Close the underside and both ends of a bench syringe pump, whose cover is a bent sheet shell with 15 mm flanges round its open ends. In mm from mid-length (x), the shell's rear face (y) and the bench (z), the room inside it is x ±111.3 and y 1.2 to 144.8, below z 77.8 as far as y 97.4, then below a 52° slope that ends at z 17.1; a moving stem comes down to z 9. M3 screws enter through the flanges at y/z 9.5/44, 49/69.5 and 114.5/42.4 at each end, and the pump's 20 N rests on four bought rubber feet, 14 mm across, 6 mm high and held by M3 screws. It may weigh 0.5 kg, is wiped with water or 70% ethanol, and is needed 3,000 times a year from a works without press tools.

The shell already closes the front and rear, so the base needs only a floor and two ends: one laser-cut sheet with two bends and no welds. I use 1.2 mm DC01 steel, powder coated. Its 0.048 m² weighs 0.048 x 9.4 = 0.45 kg; in 2 mm it would be 0.75 kg, over the limit.

On 6 mm feet the floor's top lies at z 7.2, which leaves 1.8 mm under the stem. The ends stand at x ±111, 0.3 mm inside the flanges. Their outline follows the shell 1.3 mm inside its sheet, so they overlap the 15 mm flanges by 12.5 mm.

A tapped M3 hole in 1.2 mm sheet would have only 1.2 / 0.5 = 2.4 turns, so all ten holes are 4.2 mm, for press-in nuts. The feet sit at x ±98, y 9.5 and 136.5, with their rims level with the floor's front and rear edges, so the stance is as deep as the floor allows.

The part in CadQuery (millimetres):

```python
"""Base."""

import math
import cadquery as cq

CASE_L, CASE_D, DECK_D = 225, 146, 98
BASE_Z = 6
FLANGE_Z = 9
DECK_Z = 79
SLOPE = 52
SHEET = 1.2
BEND_R = 2
FLANGE = 15
CASE_PLAY = 0.3
SIDE_SCREW_IN = 9.5
FEET = [(x, y) for x in (-98, 98) for y in (9.5, CASE_D - 9.5)]
CLINCH_HOLE = 4.2
OUTER_R = BEND_R + SHEET
BASE_HALF = CASE_L / 2 - SHEET - CASE_PLAY
BASE_INSET = 2.5
SLOPE_L = (CASE_D - DECK_D) / math.cos(math.radians(SLOPE))
LIP_Z = DECK_Z - SLOPE_L * math.sin(math.radians(SLOPE))
SECTION = [(0, FLANGE_Z), (0, DECK_Z), (DECK_D, DECK_Z), (CASE_D, LIP_Z), (CASE_D, FLANGE_Z)]
SIDE_SCREWS = [
    (
        (a[0] + b[0]) / 2 + SIDE_SCREW_IN * (b[1] - a[1]) / math.dist(a, b),
        (a[1] + b[1]) / 2 - SIDE_SCREW_IN * (b[0] - a[0]) / math.dist(a, b),
    )
    for a, b in zip(SECTION[:3], SECTION[1:4])
]

BEND_X = BASE_HALF - OUTER_R
BEND_Z = BASE_Z + OUTER_R


def base_side():
    side = (
        cq.Workplane("YZ")
        .polyline([(0, -FLANGE), *SECTION[1:4], (CASE_D, -FLANGE)])
        .close()
        .offset2D(-BASE_INSET, "intersection")
        .extrude(SHEET)
        .edges("|X")
        .fillet(2)
    )
    above_bend = cq.Workplane("XY", origin=(0, 0, BEND_Z)).box(
        SHEET, CASE_D, DECK_Z - BEND_Z, centered=False
    )
    screws = cq.Workplane("YZ").pushPoints(SIDE_SCREWS).circle(CLINCH_HOLE / 2).extrude(SHEET)
    return side.intersect(above_bend).cut(screws)


# Floor with its two bends
outer_mid = OUTER_R * math.sqrt(0.5)
inner_mid = BEND_R * math.sqrt(0.5)
floor = (
    cq.Workplane("XZ", origin=(0, BASE_INSET, 0))
    .moveTo(-BASE_HALF, BEND_Z)
    .threePointArc((-BEND_X - outer_mid, BEND_Z - outer_mid), (-BEND_X, BASE_Z))
    .lineTo(BEND_X, BASE_Z)
    .threePointArc((BEND_X + outer_mid, BEND_Z - outer_mid), (BASE_HALF, BEND_Z))
    .lineTo(BASE_HALF - SHEET, BEND_Z)
    .threePointArc((BEND_X + inner_mid, BEND_Z - inner_mid), (BEND_X, BASE_Z + SHEET))
    .lineTo(-BEND_X, BASE_Z + SHEET)
    .threePointArc((-BEND_X - inner_mid, BEND_Z - inner_mid), (SHEET - BASE_HALF, BEND_Z))
    .close()
    .extrude(2 * BASE_INSET - CASE_D)
)

side = base_side()
base = (
    floor
    .union(side.translate((-BASE_HALF, 0, 0)))
    .union(side.translate((BASE_HALF - SHEET, 0, 0)))
)

feet_holes = (
    cq.Workplane("XY", origin=(0, 0, BASE_Z))
    .pushPoints(FEET)
    .circle(CLINCH_HOLE / 2)
    .extrude(SHEET)
)

result = base.cut(feet_holes)
```
